- Covers the free end of a steel arm on a school laboratory stand, where pupils reach past it.
- The arm is plated round bar, 8 mm across, with a 0.5 mm chamfer on its end.
- It is fitted by hand at assembly and must stay on when the arm is handled or pulled back against the block that holds it.
- It may cover no more than 35 mm of the arm, which slides in that block.
- Wiped with water and 70% ethanol; 5 to 60 °C.
- One per stand, 20,000 a year.

A soft sleeve that is tighter than the bar needs no glue, so I mould it in TPE. It is 30 mm long, about 10 mm across, and covers 28.5 mm of the arm.

The core that forms the bore needs draft, and a drafted bore would grip only at its bottom. I use that: the bore is 8.1 mm at the mouth, where the bar enters freely, and narrows to 7.6 mm at the closed end. To hold the mouth as well, a rounded bead 4 mm inside it closes to 7.4 mm. It is low enough for soft material to strip off the core.

A cap this tight would trap air and push itself back off, so its end has a 1 mm vent. The closed end is 1.5 mm thick with a 2.5 mm outer radius, kind to hands.

The model, in build123d:

```python
"""End cap. A soft sleeve that grips the stem at its closed end and with a bead; the mouth is at z = 0."""

from math import radians, tan
from build123d import *

STEM_D = 8
CAP_D, CAP_L, CAP_WALL, CAP_GRIP = 10, 30, 1.5, 0.4
BEAD_Z, BEAD_R, BEAD_GRIP, VENT_D = 4, 0.7, 0.6, 1  # a ring in the cap's mouth and a vent in its end
BOTTOM = (Align.CENTER, Align.CENTER, Align.MIN)


def slope(angle):
    return tan(radians(angle))


depth, draft = CAP_L - CAP_WALL, CAP_L * slope(0.5)
with BuildPart() as cap:
    Cone(CAP_D / 2 + draft / 2, CAP_D / 2 - draft / 2, CAP_L, align=BOTTOM)
    fillet(cap.edges().sort_by(Axis.Z)[-1], 2.5)
    bottom_r = (STEM_D - CAP_GRIP) / 2
    Cone(bottom_r + draft, bottom_r, depth, align=BOTTOM, mode=Mode.SUBTRACT)
    with Locations((0, 0, BEAD_Z)):
        Torus((STEM_D - BEAD_GRIP) / 2 + BEAD_R, BEAD_R)
    Hole(VENT_D / 2)

result = cap.part
```
